Where a pull strand enters a robot's finger, this part turns it toward the knuckle. It runs on a fixed brass pin of 2.45 mm diameter between two steel walls 13.44 mm apart, though folding can take up to 0.35 mm off that. The 0.6 mm polyester strand must stay midway between the walls. It pulls with up to 96 N and bends here by at most 24 degrees. The finger's floor lies 7.3 mm from the pin's axis. Under the roller, a fixing nut and the end of its screw stand up to 1.8 mm off that floor. No oil may reach the strand. There is one in each of three fingers: 300 a year.

The side load is 2 x 96 x sin 12° = 40 N, at very slow speed and without oil. Acetal on a brass pin suits that, and it is kind to the strand.

The strand must keep to the middle, so the roller locates itself from the walls. Long 5 mm hubs carry it out to 12.89 mm overall, which still leaves 0.2 mm of play when the walls are at their closest. In the middle is a groove 6 mm in diameter and 2.6 mm wide, between flanges of 8.4 mm. They stand 1.2 mm above the groove, twice the strand's thickness, and clear the floor by 3.1 mm and the screw's end by 1.3 mm.

The bore is 2.6 mm, so that the roller turns freely over its whole length. It is turned and drilled from bar in one piece.

CAD program (CadQuery, mm):

```python
"""Root roller."""

import cadquery as cq

THIN = 0.91  # the finger's moving plates
LEAD_IN = 0.3
END_PLAY, SHEET_PLAY = 0.1, 0.35  # between turned faces, and where folded or stacked sheet sets the room
PIN_D = 2.5
TIP_GAP = 9
FINGER_GAP = 0.2
TIP_IN = TIP_GAP / 2
MIDDLE_IN = TIP_IN + THIN + FINGER_GAP
CHANNEL_IN = MIDDLE_IN + THIN + FINGER_GAP
ROLLER_R = 3
ROLLER_RIM = 1.2
ROLLER_GROOVE = 2.6


def stepped(bore, start, *steps):
    """Half section of a turned piece along Z: its bore, where it starts, then each step's diameter and end."""
    points, z = [(bore / 2, start)], start
    for d, end in steps:
        points += [(d / 2, z), (d / 2, end)]
        z = end
    return cq.Workplane("XZ").polyline(points + [(bore / 2, z)]).close()


def ends(body):
    """The round edges of both end faces."""
    return body.faces("<Z or >Z").edges("%CIRCLE")


def bush(bore, *steps, start=0, edge=LEAD_IN):
    part = stepped(bore, start, *steps).revolve(360, (0, 0, 0), (0, 1, 0))
    return ends(part).chamfer(edge)


bore = PIN_D + 0.1
hub = 5
room = 2 * CHANNEL_IN - SHEET_PLAY

half, flange = room / 2 - END_PLAY, 2 * (ROLLER_R + ROLLER_RIM)

result = bush(
    bore,
    (hub, -ROLLER_GROOVE / 2 - 1),
    (flange, -ROLLER_GROOVE / 2),
    (2 * ROLLER_R, ROLLER_GROOVE / 2),
    (flange, ROLLER_GROOVE / 2 + 1),
    (hub, half),
    start=-half,
    edge=0.2,
)
```
